This rod carries the tool on a short-stroke air cylinder. Measure from its inner end; the tool face is at 28 mm.

The piston has an 8 mm hole through a web that spans 0 to 5.2 mm, with a 10 mm, 90 degree countersink at the zero end. At the other end the hole widens into a gland for a 7.5 x 1 mm O-ring, which seals on the rod's spigot; the gland's mouth is 10.3 mm wide. There is no height for a screw head, and the joint is never undone. Beyond the web the rod runs in a bronze bush of 12.03 mm bore and through a 12 mm rubber seal. With the rod in, the cylinder's nose reaches 23.5 mm; the end buffers can let the rod sink 0.7 mm further.

The tool uses an M6 screw, 12 mm deep, and the fitter holds the rod with a 10 mm spanner. Air pushes with 563 N; stopping a load presses 2.4 kN into the piston, or pulls 2.3 kN away from it. Indoor use, 20,000 a year.

A seal and a bush want a hard, smooth surface, so the rod is cut from C45 bar bought ground, hard chromed and polished to 11.97 mm. The skin stays as bought; only the ends are turned, tapped and milled.

The 7.96 mm spigot passes through the piston and is riveted into the countersink, which needs no height beyond the web. The pull of 2.3 kN on 28 mm² of countersink is 82 MPa. Pushing loads go through the square shoulder at 5.2 mm. It bears on the 29 mm² of web round the gland's mouth, so 2.4 kN makes 82 MPa there too.

The spanner flats are 3 mm long and start at 25 mm. They stay 1.5 mm outside the nose at rest, and 0.8 mm outside it when the buffers yield, so in use they never reach the seal. Under a tool wider than the rod they take only a thin spanner, less than 3 mm thick. A slim taper at the tip, 0.4 mm a side over 1.3 mm, leads the rod into the bush. It can't lift the seal over the square ends of the flats, so a thin sleeve, put through the seal from outside, covers them as the rod goes in. The M6 hole is drilled 15 mm deep for 12 mm of thread, which leaves 12 mm of solid rod and spigot behind it.

The model, in CadQuery:

```python
"""Piston rod. As riveted; with a tail, the plain spigot of that extra length before it is riveted."""

import math
import cadquery as cq

STROKE = 5
ROD_SIZE = 12
BODY_L = 24.5 + STROKE
REAR_SUNK = 2
REAR_COVER_T = 4.5
PISTON_T = 7.2
RECESS_DEPTH = 1
BUMPER_T = 2                    # 90 Shore A; gives 0.2 at full thrust, and 0.7 at most as it stops the payload (0.28 J)
ROD_D = ROD_SIZE - 0.03         # 12 f8 bar, bought ground, hard chromed and polished
ROD_PROUD = 7
ROD_LEAD = (0.4, 1.3)           # a side, long
FLATS = 10
FLATS_L = 3
ROD_THREAD = 6
ROD_THREAD_DEPTH = 12
ROD_DRILL = 5
ROD_DRILL_DEPTH = 15
DRILL_POINT = 140
ROD_COUNTERSINK = 6.8
SPIGOT_D = 8
SPIGOT_PLAY = 0.04
SPIGOT_LEAD = (0.4, 1.2)        # a side, long: on the tail, to pass the O-ring
RIVET_D = 10                    # countersunk head
BUMPER_PROUD = BUMPER_T - RECESS_DEPTH
PISTON_Z = REAR_SUNK + REAR_COVER_T + BUMPER_PROUD
SPIGOT_Z = PISTON_Z + RECESS_DEPTH
SPIGOT_L = PISTON_T - 2 * RECESS_DEPTH
ROD_TIP_Z = BODY_L + ROD_PROUD
ROD_L = ROD_TIP_Z - SPIGOT_Z


def half_section(*points):
    """A profile to revolve about Z, from its corners as (diameter, height)."""
    return cq.Workplane("XZ").polyline([(d / 2, z) for d, z in points]).close()


tail = 0

spigot = SPIGOT_D - SPIGOT_PLAY
rod = half_section(
    (0, -tail), (spigot, -tail), (spigot, SPIGOT_L), (ROD_D, SPIGOT_L),
    (ROD_D, ROD_L - ROD_LEAD[1]), (ROD_D - 2 * ROD_LEAD[0], ROD_L), (0, ROD_L),
).revolve()
if tail:
    rod = rod.cut(half_section((spigot - 2 * SPIGOT_LEAD[0], -tail), (spigot, -tail), (spigot, SPIGOT_LEAD[1] - tail)).revolve())
else:
    rivet_l = (RIVET_D - spigot) / 2
    rod = rod.union(half_section((0, 0), (RIVET_D, 0), (spigot, rivet_l), (0, rivet_l)).revolve())

flats = (
    cq.Workplane("XY", origin=(0, 0, ROD_L - FLATS_L))
    .rarray(FLATS + ROD_D, 1, 2, 1)
    .rect(ROD_D, ROD_D)
    .extrude(FLATS_L)
)
rod = (
    rod.cut(flats)
    .faces(">Z").workplane(origin=(0, 0, ROD_L))
    .cskHole(ROD_THREAD, ROD_COUNTERSINK, 90, depth=ROD_THREAD_DEPTH)
)
floor, point = ROD_L - ROD_DRILL_DEPTH, ROD_DRILL / 2 / math.tan(math.radians(DRILL_POINT / 2))
rod = rod.cut(half_section((0, floor - point), (ROD_DRILL, floor), (ROD_DRILL, ROD_L), (0, ROD_L)).revolve())

result = rod
```
